- Thumb rest of a two-axis stick that tilts 20° every way; it also covers the opening round the stick.
- Datum: centre of the stick's gimbal, z toward the thumb.
- Gimbal housing: 16.5 × 16 mm, top at z 2.
- Stick post: 3 mm diameter, from z 4.2 up to its end at z 9.4.
- Controller face: outside at z 5.4, wall 1.6 mm thick, with a round opening of 16.3 mm diameter at the outside, which widens to 17.5 mm at the inside.
- The cap must pass this opening, since the stick is withdrawn with its board from behind.
- Thumb force: up to 40 N straight down.
- Dry indoor use, damp skin.
- 150 a year.

The opening limits the thumb disc to 16 mm, which leaves 0.15 mm all round. The disc is 2.6 mm thick, its rim is rounded at 1.1 mm, and its underside is at z 13.2, well above the face when tilted.

Below it a stem of 7 mm diameter is glued on the post by a 3.05 mm bore. The bore ends at z 9.4, so the post's end takes a straight push: 40 N on 7.07 mm² is 5.7 MPa.

A dome of 9.2 mm radius and 1 mm wall, centred on the gimbal, covers most of the opening. Its rim is at z 5.4. At 20° the low side comes down to z 2.5 and clears the housing by 0.5 mm; a deeper dome would soon strike it. The price is a gap on the high side, where the rim rises 2.2 mm over the face at full tilt.

Disc, stem and hollow dome print in resin as one piece.

The model, in CadQuery:

```python
"""Stick cap."""

import cadquery as cq

STICK_PIVOT = -5.4
DOME_R = 9.2
DOME_RIM = 0
STICK_CAP_D, STICK_CAP_Z, STICK_CAP_T, STICK_STEM = 16, 7.8, 2.6, 7
STICK_POST = (3, 9.4)


def make_stick_cap():
    rim, under = DOME_RIM - STICK_PIVOT, STICK_CAP_Z - STICK_PIVOT
    dome = (
        cq.Workplane("XY")
        .sphere(DOME_R)
        .cut(cq.Workplane("XY").sphere(DOME_R - 1))
        .intersect(cq.Workplane("XY").workplane(offset=rim).circle(DOME_R + 1).extrude(DOME_R))
    )
    stem = cq.Workplane("XY").workplane(offset=rim).circle(STICK_STEM / 2).extrude(under - rim)
    cap = (
        cq.Workplane("XY")
        .workplane(offset=under)
        .circle(STICK_CAP_D / 2)
        .extrude(STICK_CAP_T)
        .edges("%CIRCLE")
        .fillet(1.1)
    )
    post = cq.Workplane("XY").circle(STICK_POST[0] / 2 + 0.025).extrude(STICK_POST[1])
    return dome.union(stem).union(cap).cut(post)


result = make_stick_cap()
```
